This wheel drives the spindle of a CNC rotary table and sets its accuracy: 10 arc seconds. It runs in oil. Depths are behind the spindle's shoulder.
- Worm: ground, nitrided steel, single start, right-handed, normal module 4, 20° pressure angle, 47.1 mm pitch diameter. Its axis is 144 mm from the spindle's and 17 mm deep.
- Ratio: 60:1.
- Spindle: 129.96 mm register; 166 mm shoulder with twelve M10 threads and two holes for 8 mm dowels on a 148 mm circle. The dowel holes lie opposite each other, midway between threads, and are reamed through wheel and spindle in one pass.
- Home dog: an 18 x 32 mm foot on the wheel's front, centred at 104 mm radius, with two M6 screws 17 mm apart.
- Room: enters through a 256 mm bore; a housing boss starts at 50 mm depth.
- Torque: 400 N m continuous, 1,400 N m in shocks.
- The shop cannot grind gear teeth, and 60 wheels a year pay for no dedicated hob.

Sliding against a hard worm under shock calls for a strong bronze, so the wheel is CuAl10, turned from a centrifugally cast ring. Its teeth are milled on five axes, which needs no dedicated hob, and are cut true to the bore that centres the wheel.

The wheel is shrunk onto the register. A 130 mm bore would have 0.04 mm of play there, so the wheel could sit 0.02 mm off centre: 0.02/120.4 = 34 arc seconds each way, against the 10 allowed. The bore is therefore 129.95 mm, 0.01 mm under the measured register; warming the wheel by 40 K opens it 0.09 mm to go on. Milling cannot be relied on for 10 arc seconds either, which are 0.006 mm at the pitch circle: each finished table is measured at all 60 teeth, and the error that is left is corrected in the machine's control.

Sixty teeth give a pitch diameter of 60 x 4/cos 4.9° = 240.9 mm. A shock puts 1,400/0.1204 = 11.6 kN on them. If one tooth took it all, mean shear would be 11,600/(6.3 x 30) = 61 MPa. The rim is 34 mm wide and throated round the worm, so the teeth touch it along lines rather than at points.

The outside is 252 mm, which passes the 256 mm bore. A 20 mm web joins rim and spindle; the recess behind it takes the screw heads within the wheel's width. At a friction of 0.1, each of twelve M10 screws must clamp with 1,400/0.074/12/0.1 = 15.8 kN to carry the shock. Two dowels fix the position.

The model, in build123d:

```python
"""Worm wheel. z = 0 is its middle plane; the spindle's shoulder is at z = 17, and depths run down from there."""

from math import asin, atan2, cos, degrees, dist, hypot, pi, radians, sin, sqrt, tan
from build123d import *

def ring(circle, count, start=0):
    """Places on a bolt circle."""
    return [polar(circle / 2, start + 360 * k / count) for k in range(count)]


def polar(r, angle):
    return r * cos(radians(angle)), r * sin(radians(angle))


CORE = {3: 2.5, 5: 4.2, 6: 5, 8: 6.8, 10: 8.5, 12: 10.2, 16: 14}
CLEAR = {3: 3.4, 5: 5.8, 6: 6.6, 8: 9, 10: 11, 16: 17.5}
TAP_DEPTH = {3: 9, 5: 12, 6: 13, 8: 20, 10: 19, 12: 22, 16: 24}
DRILL_DEPTH = {3: 11, 5: 15, 6: 16, 8: 23, 10: 24, 12: 28, 16: 30}
DOWEL_HOLE = 7.98
REGISTER_D, REGISTER_GRIP = 129.96, 0.01  # the bore is turned so much under the register, as measured
MODULE, WHEEL_TEETH, WORM_D, PRESSURE_ANGLE = 4, 60, 47.1, 20
LEAD_ANGLE = degrees(asin(MODULE / WORM_D))
LEAD = pi * MODULE / cos(radians(LEAD_ANGLE))
WHEEL_D = WHEEL_TEETH * LEAD / pi
WORM_Y = -144
WHEEL_W, WHEEL_WEB, WHEEL_RIM_D, WHEEL_TIP_D, THROAT_R = 34, 20, 200, 252, WORM_D / 2 - MODULE
WHEEL_SCREWS, WHEEL_DOWELS = ring(148, 12), ring(148, 2, 15)
DOG_R = 104
DOG_SCREWS = [(0, -8.5), (0, 8.5)]


def broken(*corners):
    """A turned outline of (r, z); a third number chamfers that corner."""
    points = []
    for k, (r, z, *size) in enumerate(corners):
        if not size:
            points.append((r, z))
            continue
        for near in (corners[k - 1], corners[(k + 1) % len(corners)]):
            share = size[0] / dist((r, z), near[:2])
            points.append((r + share * (near[0] - r), z + share * (near[1] - z)))
    return points


WHEEL = broken((WHEEL_TIP_D / 2, -WHEEL_W / 2, 2), (WHEEL_TIP_D / 2, WHEEL_W / 2, 2), ((REGISTER_D - REGISTER_GRIP) / 2, WHEEL_W / 2, 1),
               ((REGISTER_D - REGISTER_GRIP) / 2, WHEEL_W / 2 - WHEEL_WEB, 0.5), (WHEEL_RIM_D / 2, WHEEL_W / 2 - WHEEL_WEB, 3),
               (WHEEL_RIM_D / 2, -WHEEL_W / 2, 1))
DOWN = (Align.CENTER, Align.CENTER, Align.MAX)
CUT = Mode.SUBTRACT


def above(z, places=((0, 0),)):
    return [Pos(x, y, z) for x, y in places]


def shifted(places, by):
    return [(u + by[0], v + by[1]) for u, v in places]


def turned(outline):
    with BuildPart() as body:
        with BuildSketch(Plane.XZ):
            Polygon(*outline, align=None)
        revolve(axis=Axis.Z)
    return body.part


def drill(places, d, depth):
    with Locations(*places):
        Cylinder(d / 2, depth, align=DOWN, mode=CUT)


def tap(places, size):
    drill(places, size, TAP_DEPTH[size])
    drill(places, CORE[size], DRILL_DEPTH[size])


def worm_contact(x, z, side):
    """The point of the wheel that the worm's flank touches, x from the wheel's axis and z off its middle plane."""
    u, flare, rise = -WORM_Y - x, tan(radians(PRESSURE_ANGLE)), LEAD / 2 / pi
    r = hypot(u, z)
    along = rise * atan2(z, u) + side * (LEAD / 4 - (r - WORM_D / 2) * flare)
    y = (WHEEL_D / 2 - x) / (rise * z / r ** 2 + side * flare * u / r)  # there its normal passes through the pitch point
    return polar(hypot(x, y), degrees(atan2(y, x) - 2 * (y - along) / WHEEL_D))


def throated_gap():
    """One gap of the worm wheel, on the x axis: the envelope of the worm, which it touches along lines."""
    with BuildPart() as gap:
        for z in [k * (WHEEL_W + 1) / 8 for k in range(-4, 5)]:
            root = -WORM_Y - sqrt((WORM_D / 2 + 1.25 * MODULE) ** 2 - z ** 2)
            flanks = [[worm_contact(root + k * (WHEEL_TIP_D / 2 - root) / 6, z, side) for k in range(7)] for side in (-1, 1)]
            (a, *_, b), (c, *_, d) = flanks
            with BuildSketch(Plane.XY.offset(z)):
                with BuildLine():
                    for flank in flanks:
                        Spline(*flank)
                    SagittaArc(a, c, 0.2 * MODULE)
                    SagittaArc(d, b, 0.2 * MODULE)
                make_face()
        loft()
    return gap.part


gap = throated_gap()
gaps = Compound(children=[Rot(0, 0, 360 * (k + 0.5) / WHEEL_TEETH) * gap for k in range(WHEEL_TEETH)])
with BuildPart() as blank:
    add(turned(WHEEL))
    drill(above(WHEEL_W / 2, WHEEL_SCREWS), CLEAR[10], WHEEL_WEB)
    drill(above(WHEEL_W / 2, WHEEL_DOWELS), DOWEL_HOLE, WHEEL_WEB)
    tap(above(WHEEL_W / 2, shifted(DOG_SCREWS, (DOG_R, 0))), 6)
    Torus(-WORM_Y, THROAT_R, mode=CUT)
with BuildPart() as wheel:
    add(blank.part.cut(gaps))  # one tool: much quicker than sixty, which would be intersected with each other too

result = wheel.part
```
